Design one ring that serves as both the tens and the hundreds wheel of a small counter in a pipette; 40,000 a year, two per instrument.

The rings sit one above the other on a fixed arbor, 7 mm apart. Zero is the foot of a ring's place. The arbor is 10.6 mm thick at the lower foot and narrows upward by 0.6° a side. The housing leaves 9 mm radius. The digits are read through a window a quarter turn round from the carry pinions.

Carry pinions (module 0.8, 8 teeth, 20°, 4 mm tip radius) turn on an axis 11.2 mm from the arbor's. The one that drives the ring has its full teeth from 5.8 to 8.1 mm; two of its teeth must advance the ring one digit in ten. The one that the tens ring drives has full teeth from −1.2 to 1.1 mm, and every other tooth goes on up to 2.7 mm. Once a turn it must move two teeth; otherwise it must stand locked.

Loads are a few newtons at most.

Two pinion teeth for a tenth of a turn means 20 teeth on the ring. At module 0.8 its pitch radius is 8 mm, which with the pinion's 3.2 mm fills the 11.2 mm between axes. I mould it in acetal, which runs dry on the arbor.

The ring is built in layers. The lowest 1.5 mm has only two teeth, which turn the next pinion once a turn. Then comes the plain drum, 17.1 mm across, up to 5.3 mm, with ten ticks for the digits. Its rim locks the next pinion's long teeth, and one notch lets a tooth through during the carry. Above it, up to 6.7 mm, are the 20 driven teeth. They overlap the driving pinion by 0.9 mm, enough for so light a load.

A boss of 6.6 mm radius rises to 6.9 mm and spaces the next ring, with 0.1 mm of play. The bore starts at 10.8 mm and tapers with the arbor. In the hundreds place the two carry teeth simply stay unused.

CAD program (FreeCAD, mm):

```python
"""Number ring."""

import FreeCAD as App
import Part
from FreeCAD import Vector
from math import acos, cos, degrees, pi, radians, sin, tan

DRAFT = 0.6
SLOPE = tan(radians(DRAFT))
PLAY = 0.1
RING_PITCH = 7
DRUM_R = 8.55
DIGITS = 10
COUNTER_M = 0.8
RING_TEETH = 20
ARBOR_R = 5.3
BAND = 1.5
NOTCH_H = 3.2
ORIGIN = Vector(0, 0, 0)
Z_AXIS = Vector(0, 0, 1)


def polar(r, angle):
    return Vector(r * cos(radians(angle)), r * sin(radians(angle)), 0)


def gear(module, teeth, tip_r, angles=None, backlash=0.16, pressure_angle=20):
    """An involute gear's outline, with all its teeth or only those at the given angles."""
    pitch_r, pressure = module * teeth / 2, radians(pressure_angle)
    base_r, root_r = pitch_r * cos(pressure), pitch_r - 1.25 * module
    half = lambda r: degrees((pi / 2 - backlash) / teeth + tan(pressure) - pressure - tan(acos(base_r / r)) + acos(base_r / r))
    angles = angles or [360 * i / teeth for i in range(teeth)]
    foot = half(base_r)
    edges = []
    for angle, following in zip(angles, angles[1:] + [angles[0] + 360]):
        flanks = [[polar(r, angle + side * half(r)) for r in (base_r, pitch_r, tip_r)] for side in (-1, 1)]
        root_end = polar(root_r, angle + foot)
        edges += [
            Part.LineSegment(polar(root_r, angle - foot), flanks[0][0]).toShape(),
            Part.Arc(*flanks[0]).toShape(),
            Part.LineSegment(flanks[0][2], flanks[1][2]).toShape(),
            Part.Arc(*flanks[1][::-1]).toShape(),
            Part.LineSegment(flanks[1][0], root_end).toShape(),
            Part.Arc(root_end, polar(root_r, (angle + following) / 2), polar(root_r, following - foot)).toShape(),
        ]
    return Part.Face(Part.Wire(edges))


def carry_drum(high):
    """A number drum over two carry teeth; its rim locks the pinion but for one notch."""
    step = 360 / RING_TEETH
    teeth = gear(COUNTER_M, RING_TEETH, DRUM_R, [step / 2, 3 * step / 2]).extrude(Vector(0, 0, BAND))
    drum = teeth.fuse(Part.makeCylinder(DRUM_R, high - BAND, Vector(0, 0, BAND))).removeSplitter()
    corners = [(7, -0.5), (7.5, -0.55), (8.7, -1.05), (8.7, 1.05), (7.5, 0.55), (7, 0.5), (7, -0.5)]
    notch = Part.Face(Part.makePolygon([Vector(x, y, 0) for x, y in corners])).extrude(Vector(0, 0, NOTCH_H))
    drum = drum.cut(notch.rotated(ORIGIN, Z_AXIS, step))
    # a tick for each digit
    tick = Part.makeBox(0.5, 0.5, high, Vector(DRUM_R - 0.25, -0.25, NOTCH_H + 0.4))
    for i in range(DIGITS):
        drum = drum.cut(tick.rotated(ORIGIN, Z_AXIS, -90 + 360 * i / DIGITS))
    return drum.removeSplitter()


top = RING_PITCH - PLAY
ring = carry_drum(top - PLAY - BAND)
crown = gear(COUNTER_M, RING_TEETH, DRUM_R).extrude(Vector(0, 0, BAND - PLAY))
crown = crown.rotated(ORIGIN, Z_AXIS, 180 / RING_TEETH).translated(Vector(0, 0, top - PLAY - BAND))
ring = ring.fuse(crown).removeSplitter()
ring = ring.fuse(Part.makeCylinder(6.6, top)).removeSplitter()
ring = ring.cut(Part.makeCone(ARBOR_R + PLAY, ARBOR_R + PLAY - SLOPE * top, top))

result = ring.removeSplitter()
Part.show(result)
```
